A robot arm stands on a square aluminium column, and this piece fixes the column to a concrete floor with four M16 anchors.

From the column's axis: the column is 150 mm square, and its end has eight M8 threads at (±64, ±40) and (±40, ±64), each good for 20 mm of screw. The piece lies flat on the concrete, so nothing may stand out underneath. A pallet begins 250 mm from the axis. The anchors must be reachable with a socket while the column stands.

The arm's shoulder, 1,063 mm above the floor, can tip the column with 433 N m in any direction. As it swings the stretched arm, whose mass acts about 1 m out, it also pushes the column sideways with about 430 N. Arm, column and load weigh about 80 kg. The floor is hosed down. 1,000 a year.

At the floor the sideways push adds 430 N × 1.063 m = 457 N m to the shoulder's 433, which makes 890 N m. Anchor pull falls as the spacing grows. At 300 mm, two anchors share 890 / 0.3 = 2.97 kN, or about 1.5 kN each; tipped over a corner, one takes 890 / 0.424 = 2.1 kN. That asks for a plate of 360 mm square, which ends 70 mm short of the pallet, and the anchors stand well clear of the column for a socket. The holes are Ø18 for M16, and the corners are rounded to 30 mm.

The plate is 15 mm of S235. Bent at the column's face, it sees 2,970 N × 75 mm over 360 × 15² / 6, about 16.5 MPa, so it is there for stiffness and for weight low down.

Eight countersunk holes from below take the column's M8 screws flush, so the plate lies flat. A 35 mm screw then has its 20 mm in the column. Outline and anchor holes are laser cut, the eight holes are drilled and countersunk, and powder coating keeps the water off.

CAD program (CadQuery, mm):

```python
"""Foot plate. Anchored to the floor with four M16"""

import cadquery as cq

CLEAR = {2.5: 2.9, 3: 3.4, 4: 4.5, 5: 5.5, 6: 6.6, 8: 9, 10: 11}
SUNK_HEAD = {2.5: 5.6, 3: 6.72, 8: 17.92}

COLUMN_GROOVE = 40
COLUMN_PORT = 64
COLUMN_SCREW = 8
FOOT, FOOT_THICK, FOOT_CORNER, ANCHOR_SPACING, ANCHOR_HOLE = 360, 15, 30, 300, 18

COLUMN_PORTS = [(a * x, b * y) for x, y in ((COLUMN_PORT, COLUMN_GROOVE), (COLUMN_GROOVE, COLUMN_PORT)) for a in (-1, 1) for b in (-1, 1)]

plate = (
    cq.Workplane("XY")
    .box(FOOT, FOOT, FOOT_THICK, centered=(True, True, False))
    .edges("|Z")
    .fillet(FOOT_CORNER)
    .faces(">Z")
    .workplane(origin=(0, 0, 0))
    .rarray(ANCHOR_SPACING, ANCHOR_SPACING, 2, 2)
    .hole(ANCHOR_HOLE)
    .faces("<Z")
    .workplane(origin=(0, 0, 0))
    .pushPoints(COLUMN_PORTS)
    .cskHole(CLEAR[COLUMN_SCREW], SUNK_HEAD[COLUMN_SCREW], 90)
)

result = plate
```
